Fixed at the top of a milling stand's bed, the collar holds a turning feed screw so that it cannot move lengthwise; heights are from the bed's top. The bed has a half-round seat, 19.05 mm across and 22 mm deep, open at the back, with a countersunk 10-32 screw coming from the front 12.7 mm down, its tip 4.5 mm from the axis. The screw's journal is 6.32 mm; a turning bronze washer, 12.7 mm across and 1.6 mm thick, pushes up at 17 mm below the top with 210 N, and a needle thrust bearing, 17.45 mm across and 3.6 mm thick, must carry 75 N down from a handwheel hub whose foot is 5.3 mm above. A dial 23.5 mm across turns just over it and needs a mark to be read against, while a lock lever with a 15.2 mm hub rises to 22 mm below the top and must stop there on something that does not turn; 1,000 a year.

Weight and thrust go opposite ways, so each gets its own face. A flange, 24.5 mm across and 5 mm thick, rests on the bed and takes the weight. Thrust goes through the one cross screw: 210 N over about 12 mm² is 18 MPa.

I turn it from free-cutting steel and blacken it. The barrel is 19.0 mm across, with an undercut below the flange so that it seats flat. The upper recess, 18 mm across and 3.3 mm deep, is bored in the same chucking as the 6.35 mm bore, which keeps the bearing square. The bearing stands 0.3 mm proud, so the hub clears the flange.

The lower recess, 13.2 mm across and 5 mm deep, hides the turning washer. The lever therefore meets the fixed rim around it, and the screw cannot drag it shut.

An index line is cut in the front of the flange. The cross thread breaks into the bore, where its burr must be removed.

CAD program (CadQuery, mm):

```python
"""Thrust collar."""

import cadquery as cq

INCH = 25.4
EDGE = 0.4  # chamfer of turned edges
NO10_D = 4.83
SEAT_D = INCH * 3 / 4  # for the thrust collar
FLAT_SCREW_DROP = 12.7
FLANGE_D, FLANGE_H = 24.5, 5
COLLAR_D, COLLAR_L, RECESS_D, RECESS_DEPTH, JOURNAL_BORE = SEAT_D - 0.05, 22, 18, 3.3, INCH / 4
SKIRT_D, SKIRT_DEPTH = 13.2, 5  # round the turning washer, so that the lever stops on the fixed rim
UNDERCUT_D, UNDERCUT_W = COLLAR_D - 0.6, 2
LINE_DEPTH = 0.2
LINE_SHORT = 3

collar = (
    cq.Workplane("XY")
    .circle(FLANGE_D / 2)
    .extrude(FLANGE_H)
    .union(cq.Workplane("XY").circle(COLLAR_D / 2).extrude(-COLLAR_L))
    .faces("<Z or >Z")
    .edges()
    .chamfer(EDGE)
)

undercut = cq.Workplane("XY").circle(FLANGE_D / 2).circle(UNDERCUT_D / 2).extrude(-UNDERCUT_W)
collar = collar.cut(undercut)

collar = (
    collar.faces(">Z")
    .workplane(origin=(0, 0, 0))
    .cboreHole(JOURNAL_BORE, RECESS_D, RECESS_DEPTH)
    .faces("<Z")
    .workplane(origin=(0, 0, 0))
    .hole(SKIRT_D, SKIRT_DEPTH)
)

screw_hole = (
    cq.Workplane("XZ", origin=(0, 0, -FLAT_SCREW_DROP))
    .circle(NO10_D / 2)
    .extrude(FLANGE_D / 2)
)
collar = collar.cut(screw_hole)

# the dial's index line
index_line = (
    cq.Workplane(cq.Plane(origin=(0, -FLANGE_D / 2, FLANGE_H), xDir=(0, 1, 0), normal=(0, 0, 1)))
    .polygon(3, 2 * LINE_DEPTH)
    .extrude(-LINE_SHORT)
)

result = collar.cut(index_line)
```
